This is the load-bearing core piece of a little finger's middle segment in a powered hand, 150 a year. Measure from the pivot behind it: y along the finger, z toward its back.

Two hardened 2 mm dowels at (3.25, -3.25) and (8.5, -2.4) tie it to the plates of its own joint. The next joint's 3 mm pivot is at (25, 0). At both joints everything runs between x = -1.65 and 1.65, and a 1 mm link needs x = 0.55 to 1.55 of it.

The blade before it turns about the datum and reaches 7.1 mm from it. It has a hub of 2.5 mm radius and a nose that slopes up at 5° when the finger is straight; your part must stop against that nose. It must give the next joint, which bends by 90°, the same kind of stop. Above the axis there are 5.9 mm of room, below it 4.35 mm from y = 6.8 to 19.5, and in front of the next pivot 6.6 mm. Between y = 19.5 and that pivot, the next joint's own stop swings up to 0.9 mm under the axis as it bends.

In the worst push, the front pivot presses on it with 300 N backward and 115 N upward. Sweat and dust reach it.

The push turns the part about its outer dowel: 115 N x 16.5 mm + 300 N x 2.4 mm = 2.6 N m. The dowels are 5.3 mm apart, so the inner one answers with about 490 N, and the outer one presses down on a web only 0.86 mm deep. That calls for spring-hard 301 stainless, which also stands sweat.

The link leaves room for a 2 mm plate, from x = -1.55 to 0.45, 0.1 mm clear of it. A flat outline is laser-cut, then the holes are reamed: 1.98 mm for a tight fit on the dowels, 3 mm for the pivot. The dowels' holes are reamed through this part and its joint's plates together, and these pieces stay a set: reamed one by one, the holes wouldn't line up well enough for two tight dowels.

The rear end reaches under the blade before it, and its sloping upper edge is the joint's stop. The front end is a blade with a 2.5 mm hub and a nose at 5°, which stops the next joint in the same way. The top edge is at 5.7 mm, inside the room given. The underside rises to 0.1 mm under the axis by y = 19.5, and only the hub hangs lower from there on, so the next joint's stop can swing in.

The model, in build123d:

```python
"""Short middle bone."""

import math
from collections import namedtuple
from build123d import *

GAP = 0.3  # round a blade's edge
BONE_X, BONE_THICK = -1.55, 2
END_PLATE_KEEL = -3.4
HUB, NECK, STOP = 2.5, 0.1, 5  # a blade's hub radius, its neck's underside, and the angle of its nose, which stops the joint
PIVOT_D = 3
PIN_PRESS = 1.98
CRANK_EYE = 2.7  # of the crank under each base joint
Joint = namedtuple("Joint", "ball tenon reach fork travel slot fin lever anchor pins")
BASE = Joint(8.1, 6.6, 15, 8.5, 90, 4.6, 7.3, (7, -67), (5.15, 30), ((4.6, -1.7), (12, -3)))
MIDDLE = Joint(7.4, 6.0, 13, 6.8, 105, 6.8, 6.5, (4.6, -45), (3.9, 32), ((8.5, -2.4),))
END = Joint(6.6, 5.3, 10, 6.6, 90, 6.4, 5.7, (4.4, -48), None, ())
THUMB_BASE = Joint(8.6, 6.9, 16, 9.5, 90, 5.0, 7.5, None, (4.55, 33), ((4.4, -2.4), (13, -2.2)))
LENGTHS = {"Short": (25, 25, 22), "Medium": (33, 29, 26), "Long": (36, 32, 26)}  # pivot to pivot, and to the tip


def polar(radius, angle):
    return radius * math.cos(math.radians(angle)), radius * math.sin(math.radians(angle))


def outline(*corners):
    """A polygon that faces up, whichever way round its corners run."""
    area = sum(a[0] * b[1] - a[1] * b[0] for a, b in zip(corners, corners[1:] + corners[:1]))
    with BuildSketch() as sketch:
        Polygon(*(corners if area > 0 else corners[::-1]), align=None)
    return sketch.sketch


def lever(joint, bend=0):
    """The pin that bends a joint, seen from the segment before it."""
    radius, angle = joint.lever
    return polar(radius, angle - bend)


def anchor(joint, bend=0):
    """The pin on a joint's blade from which a crossed link bends the following joint, at a nearly even ratio."""
    radius, angle = joint.anchor
    return polar(radius, angle + bend)


def dowels(joint):
    """Every dowel that passes through a joint's core."""
    return joint.pins if joint in (BASE, THUMB_BASE) else (lever(joint), *joint.pins)


def blade(joint, lift=0):
    """The dark blade that stands in a joint's slot, about the pivot."""
    with BuildSketch() as sketch:
        Circle(joint.ball - GAP)
        add(outline((0, 0), polar(20, STOP + lift), (20, joint.fin), (-20, joint.fin), (-20, -NECK), (0, -NECK)), mode=Mode.INTERSECT)
        Circle(HUB)
    return sketch.sketch


def arm(joint, keel):
    """What reaches back under the blade before it: its upper edge is the joint's stop."""
    y, z = lever(joint) if joint.lever else joint.pins[0]
    eye = CRANK_EYE if joint is BASE else 2
    reach = joint.ball + 0.1
    with BuildSketch() as sketch:
        add(outline(polar(4, STOP - 0.5), polar(HUB + 0.3, -25), (y - 0.7, z), (y + 0.6 * eye, z - 0.7 * eye), (reach, keel), (reach, reach * math.tan(math.radians(STOP - 0.5)))))
        with Locations((y, z)):
            Circle(eye)
        Circle(HUB + 0.2, mode=Mode.SUBTRACT)
    return sketch.sketch


def keel(joint):
    """The underside of a bone or cheek plate."""
    return joint.pins[-1][1] - 1.85 if joint.pins else END_PLATE_KEEL


def bone_outline(joint, following, length):
    low, root = keel(joint), joint.ball
    with BuildSketch() as sketch:
        add(outline((root, low), (length - 10.5, low), (length - 5.5, -NECK), (length - 1, -NECK), (length - 1, following.fin), (root, following.fin)))
        add(arm(joint, low))
        with Locations((length, 0)):
            add(blade(following))
    return sketch.sketch


def bone_holes(joint, following, length):
    """[(y, z, reamed diameter)]: dowels, crank, the next pivot, and the anchor for the joint after it."""
    holes = [(y, z, PIN_PRESS) for y, z in dowels(joint)] + [(length, 0, PIVOT_D)]
    if joint is BASE:
        holes.append((*lever(BASE), PIVOT_D))
    if following.anchor:
        y, z = anchor(following)
        holes.append((length + y, z, PIN_PRESS))
    return holes


def plate(shape, holes, plane, thickness):
    with BuildPart() as part:
        with BuildSketch(plane):
            add(shape)
            for u, v, d in holes:
                with Locations((u, v)):
                    Circle(d / 2, mode=Mode.SUBTRACT)
        extrude(amount=thickness)
    return part.part


size = "Short"
joint = MIDDLE
following = END
length = LENGTHS[size][1]

result = plate(bone_outline(joint, following, length), bone_holes(joint, following, length), Plane.YZ.offset(BONE_X), BONE_THICK)
```
